On a ship model test rig the operator sets the heel angle by hand, and one removable piece then locks it. Please design that piece.

It goes through a pedestal, 15 mm thick, that has M8 threads right through. Behind it, after a 2 mm gap, is a quadrant, 12 mm thick, with plain 6 mm holes whose mouths are chamfered 0.5 mm at 45°. Measure everything from the pedestal's outer face. Holes line up 56 mm from the heel axis. The worst side load in normal use, a hard stop, is 330 N on the hull 175 mm below the axis, or 1,030 N at the holes. Any looseness shows up in the force readings. Hands are wet and there is no tool nearby. Two a year.

A plain pin in a 6 mm hole always has some play, and play is what the readings can't stand. This pin therefore has a cone between its thread and its tip. Screwed in, the cone seats in the chamfer of the quadrant's hole and takes up the slack.

It is turned from stainless 304. The tip is 5.96 mm thick and enters the quadrant by 9 of its 12 mm. In shear, 1,030 N / 27.9 mm² is 37 MPa. The M8 thread holds in 14 of the pedestal's 15 mm.

The head is 18 mm across and 10 mm high, for fingers. Wet fingers can slip on a smooth rim before the cone is tight, so this one has a straight knurl: 56 grooves, 1 mm apart and 0.4 mm deep. They run along the pin, square to the way that the fingers turn it. When the cone is seated, the head is still 1 mm off the pedestal, so it can't stop the pin early. A 2 mm relief separates thread and head.

The model, in CadQuery:

```python
"""Heel pin. z = 0 is the underside of the head, 1 mm outside the pedestal's outer face when the cone is seated; the tip points to -z."""

import cadquery as cq

PITCH = {3: 0.5, 4: 0.7, 5: 0.8, 6: 1, 8: 1.25, 10: 1.5, 12: 1.75}
LEAD_IN = 0.5
PLAY = 0.04  # comes off a spigot or pin that slips in
THREAD_RELIEF = 2
EAR_T = 15
EAR_GAP = 2
HEEL_PIN_D = 6
HEEL_PIN_L, HEEL_HEAD_D, HEEL_HEAD_H, HEEL_HEAD_GAP = 27, 18, 10, 1
KNURL_GROOVES, KNURL_DEPTH = 56, 0.4  # a straight knurl of 1 mm pitch for wet fingers; it runs out in the head's chamfers
HEEL_CONE_Z = -(HEEL_HEAD_GAP + EAR_T + EAR_GAP + LEAD_IN)  # the pin's cone seats in the quadrant and takes up the play
HEEL_PIN_PROFILE = [(0, -HEEL_PIN_L), (HEEL_PIN_D - PLAY, -HEEL_PIN_L, 1), (HEEL_PIN_D - PLAY, HEEL_CONE_Z), (8, HEEL_CONE_Z + 1), (8, 0), (HEEL_HEAD_D, 0, LEAD_IN), (HEEL_HEAD_D, HEEL_HEAD_H, 1), (0, HEEL_HEAD_H)]


def chamfered(profile):
    """A turned profile of (diameter, z, chamfer) as points (radius, z)."""
    plain, points = [cq.Vector(p[0] / 2, p[1]) for p in profile], []
    for k, (p, here) in enumerate(zip(profile, plain)):
        points += [here + (plain[j % len(plain)] - here).normalized() * p[2] for j in (k - 1, k + 1)] if len(p) > 2 else [here]
    return [(p.x, p.y) for p in points]


def turned(profile):
    return cq.Workplane("XZ").polyline(chamfered(profile)).close().revolve(360, (0, 0, 0), (0, 1, 0))


def thread_relief(d):
    return turned([(d - 1.4 * PITCH[d], 0), (d - 1.4 * PITCH[d], -THREAD_RELIEF), (d + 1, -THREAD_RELIEF), (d + 1, 0)])


knurl = (
    cq.Workplane("XY")
    .polarArray(HEEL_HEAD_D / 2, 180 / KNURL_GROOVES, 360, KNURL_GROOVES)
    .polygon(4, 2 * KNURL_DEPTH)
    .extrude(HEEL_HEAD_H)
)
pin = turned(HEEL_PIN_PROFILE).cut(thread_relief(8)).cut(knurl)

result = pin
```
